Design the bearing hub for a track pulley on a crawler that works in water and grit. It stands on the outer face of a side plate, which is your datum.

The pulley's shaft runs in two 6005 bearings (25 x 47 x 12), at 4 to 16 mm and 32 to 44 mm from the hub's mounting face. A shaft seal 25 x 40 x 7 keeps the water out. From behind, a spigot of 46.95 mm enters the hub 3.7 mm and centres it. Four M6 screws come through the plate on an 80 mm circle, at ±20 mm along the robot and ±34.6 mm in height. The pulley's web begins 57 mm from the plate; at two of the four corners the hub stands 0.8 mm farther out.

The belt pulls at 77.5 mm from the plate, with 680 N in service and 1,444 N in a hard reversal. We need 200 a year.

The belt pulls outside both bearings, so the outer one is loaded most: 1,444 × 67.5 / 28 = 3.5 kN. Both must sit in one true bore.

I turn the hub from 6061 bar. Both bearing seats and the flange face are cut in the same set-up, which keeps the shaft square to the plate. The 47 mm bore runs 44 mm deep, and its end is the outer bearing's shoulder. The seal's seat follows, 40 mm wide and 7.5 mm deep, so that the seal on its floor stands 0.5 mm clear of the bearing's turning ring.

The body is 58 mm across, which leaves 5.5 mm of wall round the bearings. At 53 mm long it stays at least 3.2 mm short of the pulley's web. The flange is 96 x 10 mm, tapped M6 right through. The moment of 112 N m puts about 1.4 kN on each screw.

CAD program (CadQuery, mm):

```python
"""Hub."""

from math import sqrt
import cadquery as cq

SIDES = (-1, 1)
BEARINGS = {6002: (15, 20.4, 32, 9), 6005: (25, 32, 47, 12), 6900: (10, 13.8, 22, 6), 6903: (17, 21.2, 30, 7)}  # bore, inner ring, outside, width; sealed on both sides
HUB_FLANGE_D, HUB_FLANGE_T, HUB_D, HUB_L, HUB_PCD = 96, 10, 58, 53, 80
HUB_HOLES = [(a * HUB_PCD / 4, b * HUB_PCD / 4 * sqrt(3)) for a in SIDES for b in SIDES]
HUB_BEARING_ZS, SEAL_D, SEAL_W = (4, 32), 40, 7
HUB_BORE, HUB_SHOULDER = BEARINGS[6005][2], HUB_BEARING_ZS[1] + BEARINGS[6005][3]
SEAL_FLOOR = HUB_SHOULDER + SEAL_W + 0.5  # DIN 3760 seat: the seal stands clear of the bearing's turning ring

# Half sections (radius, z), with their chamfers
HUB_OUTSIDE = [
    (HUB_FLANGE_D / 2 - 0.5, 0),
    (HUB_FLANGE_D / 2, 0.5),
    (HUB_FLANGE_D / 2, HUB_FLANGE_T - 0.5),
    (HUB_FLANGE_D / 2 - 0.5, HUB_FLANGE_T),
    (HUB_D / 2 + 1, HUB_FLANGE_T),
    (HUB_D / 2, HUB_FLANGE_T + 1),
    (HUB_D / 2, HUB_L - 1),
    (HUB_D / 2 - 1, HUB_L),
]
HUB_INSIDE = [
    (HUB_BORE / 2 + 0.8, 0),
    (HUB_BORE / 2, 0.8),
    (HUB_BORE / 2, HUB_SHOULDER),
    (SEAL_D / 2 + 0.5, HUB_SHOULDER),
    (SEAL_D / 2, HUB_SHOULDER + 0.5),
    (SEAL_D / 2, SEAL_FLOOR),
    (34 / 2, SEAL_FLOOR),
    (34 / 2, HUB_L),
]

hub = (
    cq.Workplane("XZ")
    .polyline(HUB_OUTSIDE + HUB_INSIDE[::-1])
    .close()
    .revolve(360, (0, 0), (0, 1))
)
holes = cq.Workplane("XY").pushPoints(HUB_HOLES).circle(6 / 2).extrude(HUB_FLANGE_T)

result = hub.cut(holes)
```
